- Fills the gap between a tube clamp on a handlebar and the steel trigger box above it.
- Datum: the clamp's middle on the tube's axis, with x along the tube toward its centre.
- The clamp is 30 mm along the tube and 48 mm across. Its flat top is 20.5 mm above the axis.
- The box's floor is to lie 30 mm above the axis. It is 3 mm sheet, 57 mm wide, from x = -25 to x = 70 mm.
- Two M6 screws, 35 mm apart across the tube, pass from the box down into the clamp.
- At full travel the trigger's heel stands on the floor at x = -22 to -18 mm. A 100 N pull on its 158 mm lever presses there with about 1.7 kN.
- Handled all day, indoors. 40 a year.

The heel lands beyond the clamp's edge, which is at x = -15 mm, where the thin floor would have nothing under it. So this is more than a washer: it runs out to x = -25 mm, flush with the box, and backs the floor there. The heel's 1.7 kN acts 5 mm past the clamp. Over the plate's 48 mm width that is about 12 MPa, so aluminium is ample.

A 9.53 mm plate fills the height as it comes, with no machining on its faces. It is 40 mm long and 48 mm wide, as wide as the clamp, with 2 mm corners. I laser-cut the outline and drill two 6.6 mm holes, 35 mm apart, for the M6 screws, which clamp box, riser and tube together. Tumbling takes off the edges that hands could find, and the bare metal needs no paint under a clamped joint.

The model, in FreeCAD:

```python
"""Clamp riser; z = 0 is its underside, on the clamp's flat top, 20.5 mm above the tube's axis."""

import FreeCAD as App
import Part
from FreeCAD import Vector

THIN_PLATE = 9.53
HANDLE_HALF = 122
CLAMP_W = 30
CLAMP_L = 48
CLAMP_SCREWS = 35
TRIGGER_BOX_X = (-132, -37)
CLAMP_X = CLAMP_W / 2 - HANDLE_HALF
SIDES = (1, -1)


def block(x, y, z, r):
    """A block between two values on each axis, with upright edges of radius r."""
    box = Part.makeBox(x[1] - x[0], y[1] - y[0], z[1] - z[0], Vector(x[0], y[0], z[0]))
    upright = [e for e in box.Edges if e.BoundBox.ZLength > (z[1] - z[0]) / 2]
    return box.makeFillet(r, upright)


def across(size):
    return (-size / 2, size / 2)


RISER_HOLES = [
    Part.makeCylinder(6.6 / 2, THIN_PLATE + 2, Vector(0, side * CLAMP_SCREWS / 2, -1))
    for side in SIDES
]

riser = block((TRIGGER_BOX_X[0] - CLAMP_X, CLAMP_W / 2), across(CLAMP_L), (0, THIN_PLATE), r=2)  # it backs the box's floor under the trigger's heel
riser = riser.cut(RISER_HOLES)

result = riser
Part.show(result)
```
